The turntable carries a robot's whole arm and turns on its base; 300 a year, indoors. Datum: the turning axis at table level, x rearward. The fixed neck ends 203 high.

- Below: reducer flange Ø110, face 221 high, pilot Ø66, twelve M4 on Ø102; cable-tube flange Ø36 × 3 above it; stop dog 68 wide, 8 thick, M5 at x 57.5, y ±27.
- Shoulder axis: x −100, 347 high. Reducer ring Ø85 at y −65, sixteen M4 on Ø77.
- Shoulder motor, 60 mm square: axis x 0, 281 high; plate face y −63; M4 at ±13 along the belt, ±36.5 across. The belt slopes 33.5°.
- Opposite cheek, bolted on at y 62: M5 on 78 × 26 round the motor axis, two 5 mm dowels.
- Between the cheeks: arm hub, 119 wide, Ø120.
- Stop pads, M4: (−60, −45, 279) leaning 64°, (−1, −41, 337) leaning 24°.

Shoulder peak: 157 N m.

A box with a motor inside and cables passing through needs a cored hollow, so this is an A356 sand casting, laid on its cheek and milled from five sides.

Only the belt-side cheek is cast on. The other bolts to the flat at y 62, because the arm's hub has to slide in sideways. Its dowel holes are drilled through both pieces at assembly, once the bearing has centred it.

Front and roof walls are 5 mm, and the floor over the base reducer is 10 mm. The shoulder reducer sits on a 7 mm web; its screws each carry 157 / (16 × 0.0385) = 255 N. The cheek is hollowed outside to a tray for the motor plate and the pulleys' hubs, with a 5 mm rim for a cover. The belt runs 2 mm outside the rim, within that cover.

The underside lies at 204, 1 mm above the neck. The stop dog is let into a pocket, so the pocket's walls take the blow instead of its two screws. A rear opening, 88 × 80 mm, gives access to the motor.

The part in FreeCAD (millimetres):

```python
"""Turntable."""

import math
import FreeCAD as App
import Part
from FreeCAD import Vector

SHOULDER_OFFSET = 100
SHOULDER_HEIGHT = 347
J2 = Vector(-SHOULDER_OFFSET, 0, SHOULDER_HEIGHT)
DRAFT = math.tan(math.radians(1.1))  # sand castings
STOCK = 2  # on cast faces that are machined
LEAD_IN = 0.5
PITCH = {3: 0.5, 4: 0.7, 5: 0.8}
CLEAR = {4: 4.5}
POINT = 0.5 / math.tan(math.radians(70))  # a drill's point for each mm of its diameter
EASE_TIP = 2.5  # radius of a corner rounder's tip
HAT = {  # hat-type strain wave units: output flange, fixed ring, their bolt circles, the covers' bosses
    25: dict(outside=110, ring=85, length=37, outer=(102, 12), inner=(77, 16), m=4, pilot=(66, 4), boss=(64, 5))}
HOLLOW = {25: dict(tube=(26.5, 23.5, 36))}  # tube: outside, bore, flange
TUBE_FLANGE = 3
TUBE_GRIP = 0.06
TUBE_GAP = 0.5  # between that flange and the reducer's pilot, so that the reducer seats on its bolt face alone
FLANGE_PLAY = 0.6  # round a reducer's flange in its link
FRAME = {60: dict(side=60)}  # servo motor frames
BELT = {2: dict(span=120)}
SLIDE = 1.5
DOG, DOG_SCREWS = dict(front=50, half=34, thick=8), [(57.5, 27), (57.5, -27)]
STOP_PADS = {  # J2: polyurethane pads on the turntable, each leaning as the upper arm's flank does when it lands. Along the flank, across it, the holes from the middle, the seat's x, y, z, its lean, and how deep its threads go
    "front": dict(long=30, wide=30, holes=[(-8, 0), (8, 0)], at=(-59.6, -45, 278.5), lean=64, tapped=11.5),  # gives about 5 mm under J2's 14 J and the 4 J that gravity adds
    "rear": dict(long=20, wide=40, holes=[(0, -10), (0, 10)], at=(-1, -41, 336.5), lean=24, tapped=9.5)}  # gives 4 mm
J1_FACE = 184
J1_FLOOR = 10
TABLE_UNDER, TABLE_HALF, TABLE_SIDE, TABLE_KNEE, TABLE_TOP, TABLE_TAIL = 204, 66, 62, 265, 333, 326
TABLE_ROOF = (-21, 20)  # the flat of the top
TABLE_EDGE = 4  # radius of the lower edges, and of the front edge on the belt side
WALL, RIM, CHEEK_RIM, TRAY_FLOOR, MOTOR_FACE = 5, 5, 78, 72, 63
SHOULDER_LEAN = 33.5
SHOULDER_LOBES, SHOULDER_FLANK = [(0, 59), (BELT[2]["span"], 52)], 110
J2_FACE = 65
PLATE_HOLES = [(u, v) for u in (-13, 13) for v in (-36.5, 36.5)]
TABLE_WINDOW, TABLE_COVER, TABLE_COVER_MID = (88, 80), (120, 112), 268
SUPPORT_REACH = 39
SHOULDER_PINS = [(-SUPPORT_REACH, 0), (20, 34)]
COVER_INSET = 6
MARK = (1.5, 0.5)

XZ = App.Rotation(Vector(1, 0, 0), 90)
YZ = App.Rotation(Vector(1, 1, 1), 120)


def drive_side(y):
    """A face that looks to -Y, with sizes in x and z. Each such side is a plane and the way out of the metal."""
    return App.Placement(Vector(0, y, 0), XZ), Vector(0, -1, 0)


def cable_side(y):
    return App.Placement(Vector(0, y, 0), XZ), Vector(0, 1, 0)


def under(z):
    return App.Placement(Vector(0, 0, z), App.Rotation()), Vector(0, 0, -1)


def front(x):
    return App.Placement(Vector(x, 0, 0), YZ), Vector(-1, 0, 0)


def rear(x):
    return App.Placement(Vector(x, 0, 0), YZ), Vector(1, 0, 0)


def leaning(x, y, z, lean):
    """A face of the turntable that looks up and is tipped forward by lean. It has the draft of the casting."""
    out = Vector(-math.sin(math.radians(lean)), DRAFT, math.cos(math.radians(lean))).normalize()
    along = Vector(out.z, 0, -out.x).normalize()
    return App.Placement(Vector(x, y, z), App.Rotation(along, out.cross(along), out, "ZXY")), out


def polar(radius, angle, centre=(0, 0)):
    return centre[0] + radius * math.cos(math.radians(angle)), centre[1] + radius * math.sin(math.radians(angle))


def ring(pattern, centre=(0, 0)):
    d, count = pattern
    return [polar(d / 2, 180 / count + 360 * k / count, centre) for k in range(count)]


def corners(wide, high, centre=(0, 0)):
    return [(centre[0] + u * wide / 2, centre[1] + v * high / 2) for u in (-1, 1) for v in (-1, 1)]


def shifted(points, centre, angle=0):
    return [polar(v, angle + 90, polar(u, angle, centre)) for u, v in points]


J2_XZ = (J2.x, J2.z)
J2_MOTOR = polar(BELT[2]["span"], -SHOULDER_LEAN, J2_XZ)
SHOULDER_SCREWS = [(u, s * (r - COVER_INSET)) for u, r in SHOULDER_LOBES for s in (1, -1)]
SHOULDER_BOLTS = shifted(corners(2 * SUPPORT_REACH, 26), J2_MOTOR, -SHOULDER_LEAN)
SHOULDER_DOWELS = shifted(SHOULDER_PINS, J2_MOTOR, -SHOULDER_LEAN)
TABLE_COVER_SCREWS = corners(TABLE_COVER[0] - 14, TABLE_COVER[1] - 14)
PAD_SEAT = {name: leaning(*pad["at"], pad["lean"]) for name, pad in STOP_PADS.items()}


def put(outline, centre, angle):
    """An outline turned and moved in its own plane."""
    place = App.Placement(Vector(centre[0], centre[1], 0), App.Rotation(Vector(0, 0, 1), angle))
    return outline.transformed(place.toMatrix())


def waist(grow):
    """The upper arc that joins the two lobes of the shoulder: start, middle, end."""
    (x0, r0), (x1, r1) = SHOULDER_LOBES
    a, b, span = SHOULDER_FLANK + r0, SHOULDER_FLANK + r1, x1 - x0
    along = (a * a - b * b + span * span) / (2 * span)
    centre = Vector(x0 + along, math.sqrt(a * a - along * along), 0)
    start, end = [Vector(x, 0, 0) + (centre - Vector(x, 0, 0)).normalize() * (r + grow) for x, r in SHOULDER_LOBES]
    return start, centre + ((start + end) * 0.5 - centre).normalize() * (SHOULDER_FLANK - grow), end


def lobed(upper, grow):
    """The face within a row of upper arcs, their mirror images and the round ends of the lobes."""
    (x0, r0), (x1, r1) = SHOULDER_LOBES
    flip = lambda p: Vector(p.x, -p.y, 0)
    first, last = upper[0][0], upper[-1][2]
    lower = [[flip(p) for p in reversed(arc)] for arc in reversed(upper)]
    arcs = [*upper, (last, Vector(x1 + r1 + grow, 0, 0), flip(last)), *lower, (flip(first), Vector(x0 - r0 - grow, 0, 0), first)]
    return Part.Face(Part.Wire([Part.Arc(*arc).toShape() for arc in arcs]))


def rounded(points, radius, grow=0):
    """A convex polygon, counter-clockwise, with its sides moved out by grow and its corners rounded (one radius, or one for each)."""
    radii = radius if isinstance(radius, (list, tuple)) else [radius] * len(points)
    points, bends = [Vector(p[0], p[1], 0) for p in points], []
    for a, b, c, r in zip(points[-1:] + points, points, points[1:] + points[:1], radii):
        u, v = (b - a).normalize(), (c - b).normalize()
        turn = math.atan2(u.cross(v).z, u.dot(v))
        out = Vector(u.y + v.y, -u.x - v.x, 0).normalize()
        b, r = b + out * (grow / math.cos(turn / 2)), r + grow
        reach = r * math.tan(turn / 2)
        bends.append((b - u * reach, b - out * (r / math.cos(turn / 2) - r), b + v * reach))
    edges = []
    for bend, after in zip(bends, bends[1:] + bends[:1]):
        edges.append(Part.Arc(*bend).toShape())
        edges.append(Part.LineSegment(bend[2], after[0]).toShape())
    return Part.Face(Part.Wire(edges))


def box(x0, x1, y0, y1, radius, grow=0):
    return rounded([(x0, y0), (x1, y0), (x1, y1), (x0, y1)], radius, grow)


def centred(wide, high, radius, grow=0, centre=(0, 0)):
    return box(centre[0] - wide / 2, centre[0] + wide / 2, centre[1] - high / 2, centre[1] + high / 2, radius, grow)


def slot(wide, long, centre, angle=0):
    r, h = wide / 2, (long - wide) / 2
    a, b, c, d = Vector(-h, -r, 0), Vector(h, -r, 0), Vector(h, r, 0), Vector(-h, r, 0)
    edges = [Part.LineSegment(a, b), Part.Arc(b, Vector(h + r, 0, 0), c), Part.LineSegment(c, d), Part.Arc(d, Vector(-h - r, 0, 0), a)]
    return put(Part.Face(Part.Wire([e.toShape() for e in edges])), centre, angle)


def tray(grow, boss=4.5, cutter=5.5):
    """The hollow of a cheek: a rim with a boss at each cover screw."""
    bosses = []
    for x, lobe in SHOULDER_LOBES:
        centre, r, high = Vector(x, 0, 0), lobe + grow, lobe - COVER_INSET
        screw, reach = Vector(x, high, 0), r - cutter
        turn = math.acos((reach ** 2 + high ** 2 - (boss + cutter) ** 2) / (2 * reach * high))
        bends = []
        for s in (-1, 1):
            out = Vector(s * math.sin(turn), math.cos(turn), 0)
            middle = centre + out * reach
            inward = (screw - middle).normalize()
            bends.append((centre + out * r, middle + (out + inward).normalize() * cutter, middle + inward * cutter))
        left, right = bends
        bosses.append([left, (left[2], Vector(x, high - boss, 0), right[2]), right[::-1]])
    flank = waist(grow)
    joints = []
    for (x, lobe), a, b in zip(SHOULDER_LOBES, (bosses[0][-1][2], flank[2]), (flank[0], bosses[1][0][0])):
        centre = Vector(x, 0, 0)
        joints.append((a, centre + ((a + b) * 0.5 - centre).normalize() * (lobe + grow), b))
    return lobed([*bosses[0], joints[0], flank, joints[1], *bosses[1]], grow)


def shoulder_outline(grow=0):
    return lobed([waist(grow)], grow)


def plate_outline(grow=0):
    return rounded([(31, -29), (31, 29), (19.5, 41), (-19.5, 41), (-31, 29), (-31, -29), (-19.5, -41), (19.5, -41)], 5, grow)


def drafted(outline, start, end, parting, grow=0):
    """A prism from one y to another. outline(grow) is its section at the parting, from which it narrows both ways."""
    levels = sorted({start, end} | ({parting} if min(start, end) < parting < max(start, end) else set()))
    sections = [outline(grow - DRAFT * abs(y - parting)).transformed(cable_side(y)[0].toMatrix()) for y in levels]
    return Part.makeLoft([section.OuterWire for section in sections], True, True)


def softened(solid, y, radius):
    """The solid with the edges of its face at y rounded."""
    return solid.makeFillet(radius, [e for e in solid.Edges if all(abs(v.Y - y) < 1e-4 for v in e.Vertexes)])


def turned(profile):
    """A solid about Z from its (radius, z) outline."""
    points = [Vector(r, 0, z) for r, z in profile]
    return Part.Face(Part.makePolygon(points + points[:1])).revolve(Vector(0, 0, 0), Vector(0, 0, 1), 360)


def pocket(side, outlines, depth):
    plane, out = side
    return [o.transformed(plane.toMatrix()).extrude(out * -depth) for o in outlines]


def faced(side, high=STOCK + 4):
    """A flat: all that stands above the side."""
    return pocket(side, [centred(900, 900, 10)], -high)


def holes(side, points, profile):
    plane, out = side
    turn = App.Rotation(Vector(0, 0, 1), out)
    tool = turned([(0, 0), *profile])
    return [tool.transformed(App.Placement(plane.multVec(Vector(p[0], p[1], 0)), turn).toMatrix()) for p in points]


def bored(side, centre, d, depth):
    """A round recess with room to spare."""
    return holes(side, [centre], [(d / 2, 0), (d / 2, -depth), (0, -depth)])


def eased(side, points, r):
    """Rounds a straight edge that has the air on its left. The cutter leaves its own shape where it stops."""
    out = side[1]
    start, end = [side[0].multVec(Vector(p[0], p[1], 0)) for p in points]
    along = (end - start).normalize()
    plane = App.Placement(end, App.Rotation(out.cross(along), out, along, "ZXY"))
    a, b, c, d, e = [Vector(x, y, 0) for x, y in [(0, -r), (EASE_TIP, -r), (EASE_TIP, 1), (-r, 1), (-r, 0)]]
    middle = Vector(r * math.sqrt(0.5) - r, r * math.sqrt(0.5) - r, 0)
    edges = [Part.LineSegment(a, b), Part.LineSegment(b, c), Part.LineSegment(c, d), Part.LineSegment(d, e), Part.Arc(e, middle, a)]
    sliver = Part.Face(Part.Wire([edge.toShape() for edge in edges])).transformed(plane.toMatrix())
    return [sliver.extrude(start - end), sliver.revolve(plane.multVec(Vector(EASE_TIP, 0, 0)), out, 360)]


def seat(side, centre, d, depth):
    """A fine-bored seat with a lead-in."""
    return holes(side, [centre], [(d / 2 + LEAD_IN, 0), (d / 2, -LEAD_IN), (d / 2, -depth), (0, -depth)])


def raised(side, high):
    plane, out = side
    return App.Placement(plane.Base + out * high, plane.Rotation), out


def drilled(side, points, d, depth):
    return holes(side, points, [(d / 2, 0), (d / 2, -depth), (0, -depth - POINT * d)])


def tapped(side, points, m, grip):
    """Threads for screws that go in by grip: the tap goes two pitches further, the drill four."""
    pitch, core = PITCH[m], m - PITCH[m]
    return holes(side, points, [(m / 2, 0), (m / 2, -grip - 2 * pitch), (core / 2, -grip - 2 * pitch), (core / 2, -grip - 4 * pitch), (0, -grip - 4 * pitch - POINT * core)])


def pinned(side, points, d, depth):
    """H7 dowel holes that are drilled and reamed through a support and into its link in one go, at assembly. Until then the support has pilot holes, and the link none."""
    r = d / 2
    return holes(side, points, [(r, 0), (r, -depth), (r - 0.1, -depth), (r - 0.1, -depth - 1), (0, -depth - 1 - POINT * (d - 0.2))])


def zero_mark(side, centre, long, angle, depth=MARK[1]):
    return pocket(raised(side, 1), [slot(MARK[0], long, centre, angle)], 1 + depth)


def tube_seat(side, size):
    """Behind a hollow reducer's pilot: the bore that grips the cable tube's flange, and the way on for the leads."""
    _, bore, flange = HOLLOW[size]["tube"]
    behind = raised(side, -HAT[size]["pilot"][1] - TUBE_GAP)
    return seat(behind, (0, 0), flange - TUBE_GRIP, TUBE_FLANGE) + bored(side, (0, 0), bore + 6, 11)


def output_seat(side, way, mouth, floor, size, centre=(0, 0), deep=10):
    """Where a link takes a reducer's output flange: recess, pilot and bolt ring. way: the sign of the way out along the axis."""
    unit = HAT[size]
    return (bored(side(mouth), centre, unit["outside"] + FLANGE_PLAY, way * (mouth - floor))
            + seat(side(floor), centre, unit["pilot"][0], deep)
            + tapped(side(floor), ring(unit["outer"], centre), unit["m"], 2 * unit["m"]))


def table_outline(grow=0, under_by=STOCK + 2.5, rear_by=STOCK + 2.5):
    low, end = TABLE_UNDER - under_by, TABLE_HALF + rear_by
    return rounded([(-TABLE_HALF, low), (end, low), (end, TABLE_TAIL), (TABLE_ROOF[1], TABLE_TOP), (TABLE_ROOF[0], TABLE_TOP), (-TABLE_HALF, TABLE_KNEE)], [10, 12, 12, 60, 44, 12], grow)


def motor_window(grow=0):
    return put(centred(FRAME[60]["side"] + 2 * SLIDE + 2, FRAME[60]["side"] + 3, 6, grow), J2_MOTOR, -SHOULDER_LEAN)


def harness_window(grow=0):
    return put(box(-30, 30, -41, 27, 12, grow), J2_MOTOR, -SHOULDER_LEAN)


def turntable_outside():
    parting, lean = -TABLE_SIDE, DRAFT * TABLE_SIDE
    body = softened(drafted(table_outline, parting, TABLE_SIDE + STOCK, parting, lean), TABLE_SIDE + STOCK, 5)
    cheek = drafted(lambda g: put(shoulder_outline(g), J2_XZ, -SHOULDER_LEAN), parting, -CHEEK_RIM - STOCK, parting, 0.3)
    body = body.fuse(cheek).removeSplitter()
    for pad in STOP_PADS.values():
        x, y, z = pad["at"]
        boss = lambda g: put(box(-pad["long"] / 2 - 2, pad["long"] / 2 + 2, -16, 0, 2, g), (x, z), pad["lean"])
        body = body.fuse(drafted(boss, parting, y + pad["wide"] / 2 + 3, parting, DRAFT * (y - parting))).removeSplitter()
    return body


def turntable_room():
    """The inside, with its ways out through both sides."""
    parting, floor = -TABLE_SIDE, J1_FACE + HAT[25]["length"] + J1_FLOOR
    room = drafted(lambda g: table_outline(g, -2, -5), 8 - TABLE_SIDE, TABLE_SIDE - 10, parting, DRAFT * TABLE_SIDE - WALL)
    room = softened(softened(room, 8 - TABLE_SIDE, 3), TABLE_SIDE - 10, 3)
    room = room.cut(Part.makeBox(200, 200, 40, Vector(-100, -100, floor - 40)))
    pad = STOP_PADS["front"]
    room = room.cut(pocket(PAD_SEAT["front"], [centred(pad["long"] + 4, pad["wide"] + 6, 4)], WALL + 6)[0])  # metal under the pad, and for its threads
    room = room.fuse(drafted(motor_window, -CHEEK_RIM - 25, -40, parting, -STOCK))
    room = room.fuse(drafted(harness_window, 40, TABLE_SIDE + 25, parting, 0))
    return room.removeSplitter()


face, unit = J1_FACE + HAT[25]["length"], HAT[25]
screws = shifted(SHOULDER_SCREWS, J2_XZ, -SHOULDER_LEAN)
table = turntable_outside().cut(turntable_room())

cuts = faced(cable_side(TABLE_SIDE))  # seat of the shoulder support
cuts += pocket(cable_side(TABLE_SIDE), [harness_window()], 11)
cuts += tapped(cable_side(TABLE_SIDE), SHOULDER_BOLTS, 5, 7)
cuts += pinned(cable_side(TABLE_SIDE), SHOULDER_DOWELS, 5, 6.5)
cuts += seat(cable_side(-TABLE_SIDE), J2_XZ, HAT[25]["ring"], J2_FACE - TABLE_SIDE)
cuts += faced(drive_side(-CHEEK_RIM))  # belt side
cuts += pocket(drive_side(-CHEEK_RIM), [put(tray(-RIM), J2_XZ, -SHOULDER_LEAN)], CHEEK_RIM - TRAY_FLOOR)
cuts += pocket(drive_side(-CHEEK_RIM), [put(plate_outline(SLIDE), J2_MOTOR, -SHOULDER_LEAN)], CHEEK_RIM - MOTOR_FACE)
cuts += pocket(drive_side(-MOTOR_FACE), [motor_window()], 10)
cuts += bored(drive_side(-TRAY_FLOOR), J2_XZ, HAT[25]["boss"][0] + 2, 8)
cuts += drilled(drive_side(-TRAY_FLOOR), ring(HAT[25]["inner"], J2_XZ), CLEAR[4], 8)
cuts += tapped(drive_side(-MOTOR_FACE), shifted(PLATE_HOLES, J2_MOTOR, -SHOULDER_LEAN), 4, 9.5)
cuts += eased(drive_side(-TABLE_SIDE), [(-TABLE_HALF - DRAFT * TABLE_SIDE, z) for z in (TABLE_UNDER - 10, TABLE_KNEE - 2)], TABLE_EDGE)
cuts += tapped(drive_side(-CHEEK_RIM), screws, 3, 5)
cuts += faced(under(TABLE_UNDER), high=8)  # on the J1 reducer
cuts += output_seat(under, -1, TABLE_UNDER, face, 25, deep=unit["pilot"][1] + TUBE_GAP)
cuts += tube_seat(under(face), 25)
cuts += pocket(under(TABLE_UNDER), [box(DOG["front"], TABLE_HALF + 12, -DOG["half"], DOG["half"], 5.4, 0.1)], DOG["thick"])
cuts += tapped(under(TABLE_UNDER + DOG["thick"]), DOG_SCREWS, 5, 7.5)
for s in (1, -1):
    cuts += eased(under(TABLE_UNDER), [(s * x, s * TABLE_SIDE) for x in (TABLE_HALF + 15, -TABLE_HALF - 15)], TABLE_EDGE)
cuts += faced(rear(TABLE_HALF), high=8)  # service opening
cuts += pocket(rear(TABLE_HALF), [centred(*TABLE_WINDOW, 11, centre=(0, TABLE_COVER_MID + 4))], 12)
cuts += tapped(rear(TABLE_HALF), shifted(TABLE_COVER_SCREWS, (0, TABLE_COVER_MID)), 3, 5)
cuts += zero_mark(front(-TABLE_HALF), (0, 212), 12, 90)
cuts += zero_mark(front(J2.x - SHOULDER_LOBES[0][1]), (-(TABLE_SIDE + CHEEK_RIM) / 2, J2.z), 12, 0)
for name, pad in STOP_PADS.items():
    cuts += tapped(PAD_SEAT[name], pad["holes"], 4, pad["tapped"])

for tool in cuts:
    table = table.cut(tool)

result = table.removeSplitter()
Part.show(result)
```
